A round rocker key on a household robot must sit level, return after each press and not rattle. Two equal cushions do this, one under its front edge and one under its rear.

What surrounds a cushion, with radii from the key's centre:
- The key's skirt is a ring from 14.2 to 16 mm radius. As drawn, its lower edge is 2.1 mm above the floor of a cup.
- That floor is a ring from 12 to 17 mm radius. Inside it is an opening for the key's two stems.
- As drawn, the key rocks 3.15 degrees each way about a crosswise axis. By then the far edge of a stem, 8.2 mm from the axis, has gone down the 0.45 mm that presses its switch home. The key turns on 3 mm trunnions that leave the cup at left and right. These must stay free. A panel over the cup keeps them in, with 0.1 mm of play above them.
- The cushion must stay in touch with the skirt through the whole stroke, and add little to the force of the switches.

Indoor use; 200,000 a year.

Soft foam cut from sheet on a steel-rule die gives a low return force at almost no cost. It is bonded to the cup's floor.

Thickness follows from the stroke. At the skirt's outer edge the key lifts by 16 × sin 3.15° = 0.88 mm. Foam 3 mm thick in the 2.1 mm gap is squeezed by 0.9 mm, or 30%, which leaves only 0.02 mm on the rising side. But the cushions also push the key up through the 0.1 mm of play. The squeeze is then 0.8 mm. The stems rise too, and must go down 0.55 mm at 8.2 mm from the axis, so the key rocks 3.85° and the skirt's outer edge lifts by 16 × sin 3.85° = 1.07 mm. There it leaves 3 mm foam by 0.27 mm, more once the foam has taken a set. So the cushion is 4 mm thick. With the key level it is squeezed by 4 − 2.2 = 1.8 mm, or 45%. On the rising side that keeps 4 − 2.2 − 1.07 = 0.73 mm of squeeze for set and for thin sheet. On the falling side 2.2 − 1.07 = 1.13 mm of height remains. That squeezes 4 mm foam by 72%, and soft open-cell foam, which is nearly all air, does not go solid.

The piece is a ring segment from 12.4 to 16.7 mm radius. It covers the skirt's full width and stays inside the floor's edges. It spans 70 degrees, centred on the front or rear, where the skirt moves most. That leaves 110 degrees open at each trunnion. The same piece, turned half round, serves the other side.

CAD program (build123d, mm):

```python
"""Key cushion. Foam under the key's skirt, squeezed by 45%: two of them keep it level."""

import math
from build123d import *

KEY_D = 32


def polar(r, angle, start=(0, 0)):
    return start[0] + r * math.cos(math.radians(angle)), start[1] + r * math.sin(math.radians(angle))


def rim(r, bearing):
    """A point about the key's centre, in degrees from the front (-Y) toward the left (+X)."""
    return polar(r, bearing - 90)


def sector(r0, r1, start, end):
    """Part of a ring about the key's centre, between two such angles."""
    with BuildSketch() as sketch:
        with BuildLine():
            ThreePointArc(rim(r1, start), rim(r1, (start + end) / 2), rim(r1, end))
            Line(rim(r1, end), rim(r0, end))
            ThreePointArc(rim(r0, end), rim(r0, (start + end) / 2), rim(r0, start))
            Line(rim(r0, start), rim(r1, start))
        make_face()
    return sketch.sketch


sketch = sector(KEY_D / 2 - 3.6, KEY_D / 2 + 0.7, -35, 35)
thickness = 4  # stays in touch with the skirt's rising side

with BuildPart() as piece:
    extrude(sketch, thickness, dir=(0, 0, 1))

result = piece.part
```
